Design the sliding jaw of a small electric gripper; 400 a year, two facing each other in each gripper. The datum is the axis of a 5 x 28 mm hardened pin that crosses the jaw and drives it.

The body has a T-slot, 85 mm long. Its bar is 30 mm wide and 12 mm high, centred on the pin. Its neck is 18 mm wide and opens downward, 21 mm below the pin.

A wedge plate 8 mm thick and 48 mm wide moves up and down on the gripper's centre line. Its sloping slot pulls the pin from 17 mm to 8 mm from the centre, and the jaw must let the plate through over its full height.

A finger hangs under the jaw on two M4 screws, 9 mm apart and 23.5 mm outward of the pin. Its tip is 69 mm below the pin and grips with up to 133 N. The outer end carries two 4 x 4 mm sensor magnets, 20 mm apart.

Gripping at the tip tries to tilt the jaw with 133 x 0.069 = 9.2 N m, so length and close guiding matter most. It slides under load at every pick, which calls for steel: C45, milled.

The T-section has 0.1 mm of play in the bar's height and in the neck's width. The bar's sides have 0.4 mm, so only the neck guides sideways. The jaw is 36 mm long; 0.1 mm over that length lets the tip move about 0.2 mm.

It begins 6 mm inward of the pin, which leaves 4 mm between the two closed jaws. A 9 mm fork runs out to 19 mm beyond the pin. With the jaws closed the wedge reaches 16 mm, so 3 mm stay free in the middle and 1.3 mm at the fork's rounded corners.

The pin is pressed into a 4.98 mm reamed hole and lies 0.8 mm below both sides. The M4 threads sit in the solid end behind the fork. The underside stays 0.3 mm inside the body.

The model, in CadQuery:

```python
"""Jaw."""

import cadquery as cq

PITCH = {2: 0.4, 3: 0.5, 4: 0.7, 5: 0.8, 6: 1, 8: 1.25, 10: 1.5, 12: 1.75, 16: 2}
TAP_DRILL = {3: 2.5, 4: 3.3, 5: 4.2, 6: 5, 8: 6.8, 10: 8.5, 12: 10.2, 16: 14}
JAW_BAR = (30, 12)
JAW_NECK = 18
JAW_LENGTH = 36
JAW_Z = 21
JAW_PLAY = 0.1
WEDGE = (8, 48, 30)
JAW_PIN = 5
PIN_INSET = 6
FINGER_BOLTS = (9, 23.5)

# its origin is on its pin
bar = (
    cq.Workplane("XZ", origin=(0, -PIN_INSET, 0))
    .rect(JAW_BAR[0] - 0.4, JAW_BAR[1] - JAW_PLAY)
    .extrude(-JAW_LENGTH)
)
neck = (
    cq.Workplane("XZ", origin=(0, -PIN_INSET, 0))
    .center(0, -(JAW_Z - 0.3) / 2)
    .rect(JAW_NECK - JAW_PLAY, JAW_Z - 0.3)
    .extrude(-JAW_LENGTH)
)

# fork for the wedge
fork = (
    cq.Workplane("XY")
    .center(0, -PIN_INSET)
    .rect(WEDGE[0] + 1, 50)
    .extrude(JAW_Z, both=True)
    .edges("|Z")
    .fillet(3.5)
)

pin_hole = cq.Workplane("YZ").circle((JAW_PIN - 0.02) / 2).extrude(JAW_BAR[0] / 2, both=True)

jaw = bar.union(neck).cut(fork).cut(pin_hole)

# seats for sensor magnets
magnet_seat = (
    cq.Workplane("XY")
    .polyline([(0, 0), (2, 0), (2, -4), (0, -4 - 0.3 * 4)])
    .close()
    .revolve(360, (0, 0, 0), (0, 1, 0))
)

# tapped holes for the finger bolts, each ending in the drill's point
drill = TAP_DRILL[4]
depth = 8
reach = depth + 2 * PITCH[4]
bolt_hole = (
    cq.Workplane("XZ")
    .polyline([
        (0, 0),
        (2, 0),
        (2, depth),
        (drill / 2, depth),
        (drill / 2, reach),
        (0, reach + 0.3 * drill),
    ])
    .close()
    .revolve(360, (0, 0, 0), (0, 1, 0))
)

for side in (-1, 1):
    jaw = jaw.cut(magnet_seat.translate((side * 10, JAW_LENGTH - PIN_INSET, 0)))
    jaw = jaw.cut(bolt_hole.translate((side * FINGER_BOLTS[0] / 2, FINGER_BOLTS[1], 0.3 - JAW_Z)))

result = jaw
```
